An actuator tilts a wheelchair's seat by pushing on a pair of lugs welded to a cross beam, and this is one of the pair, needed 4,000 times a year. The beam is a steel tube, 30 mm front to back and 50 mm high, with corners rounded to 7.5 mm; from its top rear edge, taken as sharp, the axis of the actuator's 12 mm pin lies 4 mm ahead and 24 mm above. The actuator's eye is 17 mm wide and the lugs' inner faces stand 18 mm apart, so no drill can reach the holes once both are welded on; the actuator pushes forward and peaks at 15 kN, half on each lug, within about 30° of the beam's top face, outdoors.

Half the peak is 7.5 kN, 24 mm above the beam: a bending moment of 180 N m. Where the lug meets the beam's top it is about 42 mm wide and 6 mm thick, which gives 180,000/1,764 = 102 MPa. The pin presses on its hole with 7,500/(12 x 6) = 104 MPa. S355 has room for both.

The plate is laser cut. Its foot is stepped, so that it reaches 28 mm along the beam's top and hooks down 32 mm of its rear face. The beam's rounded corners leave it 15 mm of flat on top and 24.5 mm behind. The weld then runs along two faces at right angles, but it has to resist the tipping alone, as the push prises the hook's lower end off the rear face. It needs a 4 mm throat along both flats, on both sides of the plate. The centre of these welds lies 36.25 mm below the pin, so they take 272 N m: 272,000 x 20.8/57,800 = 98 MPa at the farthest end. The thrust itself adds 7,500/316 = 24 MPa. The sum of 122 MPa is about half of what a fillet weld on S355 may carry.

The hole is drilled to 12.2 mm before welding. That 0.2 mm lets both lugs be welded on a pin through their eyes and still take the actuator's pin afterwards. At least 5.9 mm of metal surrounds it.

The model, in CadQuery:

```python
"""Tilt lug. X points forward and Z up; the beam's top rear edge lies at x = 14, z = 46."""

import cadquery as cq

LUG_T = 6
EYE_D = 12
LUG_HOLE = EYE_D + 0.2  # in lugs that are drilled before welding, as no drill reaches them after
TILT_BEAM = (30, 50)
TILT_BEAM_AT = (29, 21)
TILT_PIN = (18, 70)

back, top = TILT_BEAM_AT[0] - TILT_BEAM[0] / 2, TILT_BEAM_AT[1] + TILT_BEAM[1] / 2

result = (
    cq.Workplane("XZ")
    .polyline([
        (back, 14),
        (back, top),
        (back + 28, top),
        (TILT_PIN[0] + 12, TILT_PIN[1] + 12),
        (TILT_PIN[0] - 13, TILT_PIN[1] + 12),
        (back - 15, 40),
    ])
    .close()
    .moveTo(*TILT_PIN)
    .circle(LUG_HOLE / 2)
    .extrude(-LUG_T)
    .edges("|Y").edges(">Z").fillet(11)
    .edges("|Y").edges("<X").fillet(20)
)
```
